A fingertip 14 to 18 mm wide pushes forward into a hard printed hood, and this part keeps the hood's rim off the skin. Measured from the axis of the rim's seat, which points from pad to nail, the seat is a straight cylindrical wall of 8.55 mm radius and 3.3 mm deep from the rim; it wraps the front of the finger and stops on each side 2.1 mm forward of the axis. The part is worn against bare skin indoors for long sessions, must give way to different fingers, and is needed 20 times a year.

Soft, light and easily replaced points to foam sheet. A plain strip can be laser-cut flat and rolled into the seat, with no tool to pay for.

I make it 2 mm thick, which leaves a 6.5 mm inner radius that the narrowing fingertip presses into. The strip is 3.6 mm wide in a 3.3 mm deep seat, so it stands 0.3 mm proud and the skin meets foam before the hard rim. The seat spans about 152°. I run the strip through 164°, so each end reaches some 6° past the hood's edge, where a finger would otherwise feel the corner. Along its middle the flat strip is about 21.5 mm long. Glue holds it to the seat's wall.

The model, in build123d:

```python
"""Hood lining."""

from build123d import *

HOOD_R = 8.5
FOAM_T = 2.0
RIM_W = 3.6
RIM_ANGLE = 164
radius = HOOD_R
width = RIM_W
angle = RIM_ANGLE

with BuildPart() as foam:
    with BuildSketch(Plane.XZ.rotated((0, 0, 180 - angle / 2))):
        with Locations((radius - FOAM_T / 2, 0)):
            Rectangle(FOAM_T, width)
    revolve(axis=Axis.Z, revolution_arc=angle)

result = foam.part
```
